Each of these pierces one vent slot per stroke in 1 mm mild steel. Ten sit side by side in a tool that is made 300 times a year, so 3,000 are needed. Heights count from the flat backing behind the blade.

- Slot in the sheet: 20 x 1.5 mm, corners R0.5.
- Cutting end at 22.5 when new. After 2.5 mm of regrinding, 7 mm of straight point must be left.
- Holding plate: a slot 21 x 3 mm, corners R0.8, guides from 2.29 to 10.5. Behind it is a round-ended pocket, 22.4 x 5 mm, with its floor at 1.99. The slot's mouth there is widened to 21.6 x 3.6 mm for 0.3 mm.
- The plate is screwed down and must clamp the blade.
- Load: 14.8 kN of compression, then 2.97 kN of pull, up to 300 times a minute, in oil mist.

The edge has to resist wear while a thin section carries 14.8 kN, so the blade is M2 high-speed steel at 62 HRC. It is milled from flat bar, hardened, profile ground and coated with TiCN.

The straight point is 10 mm long: 7 mm to keep and 3 mm to grind away. It tapers back 0.25 degrees a side, to ease it out of the sheet. Its root is therefore 1.41 mm thick and sees 14.8 kN / 28 mm² = about 530 MPa. R3 blends it into the body, which is 0.02 mm smaller than its slot. The body's R1 corners stay off the slot's R0.8.

The head, 22 x 4.6 mm, spreads the force over 97 mm², about 153 MPa where the backing is unbroken. It is 2 mm high in a 1.99 mm pocket, so the plate clamps it. R0.3 under the shoulder fits the widened mouth.

CAD program (build123d, mm):

```python
"""Blade. The face that bears on the flat backing is z = 0."""

from build123d import *

BODY_FIT = 0.02  # play of the blades in their wire-cut slots; their coat takes up 0.006 of it
LENGTH = 77.5
SHANK_L = 40
POINT_L, POINT_T, POINT_H, CORNER_R = 20, 1.5, 10, 0.5
BACK_TAPER = 0.25  # degrees a side
BODY_L, BODY_T, BODY_R = 21, 3, 1
BLEND_R = 3  # from point to body
HEAD_L, HEAD_W, HEAD_H, HEAD_R = 22, 4.6, 2, 0.3  # a filleted shoulder all round
RING_T = 12
TONGUE_H = 3
FACE_Z = SHANK_L + RING_T
SEAT_Z = FACE_Z + TONGUE_H
BLADE_H = LENGTH - SEAT_Z
ON_BASE = (Align.CENTER, Align.CENTER, Align.MIN)

foot = BLADE_H - POINT_H - BLEND_R
with BuildPart() as blade:
    # The point is blended into a wide block, which is then trimmed to the body
    Box(2 * BODY_L, BODY_L, foot, align=ON_BASE)
    with BuildSketch(Plane.XY.offset(BLADE_H)):
        RectangleRounded(POINT_L, POINT_T, CORNER_R)
    extrude(amount=BLADE_H - foot, dir=(0, 0, -1), taper=BACK_TAPER)
    fillet(blade.faces().filter_by(Plane.XY).sort_by(Axis.Z)[1].inner_wires()[0].edges(), BLEND_R)
    with BuildSketch():
        RectangleRounded(BODY_L - BODY_FIT, BODY_T - BODY_FIT, BODY_R)
    extrude(amount=BLADE_H, mode=Mode.INTERSECT)
    with BuildSketch():
        SlotOverall(HEAD_L, HEAD_W)
    extrude(amount=HEAD_H)
    fillet(blade.faces().filter_by(Plane.XY).sort_by(Axis.Z)[1].inner_wires()[0].edges(), HEAD_R)

result = blade.part
```
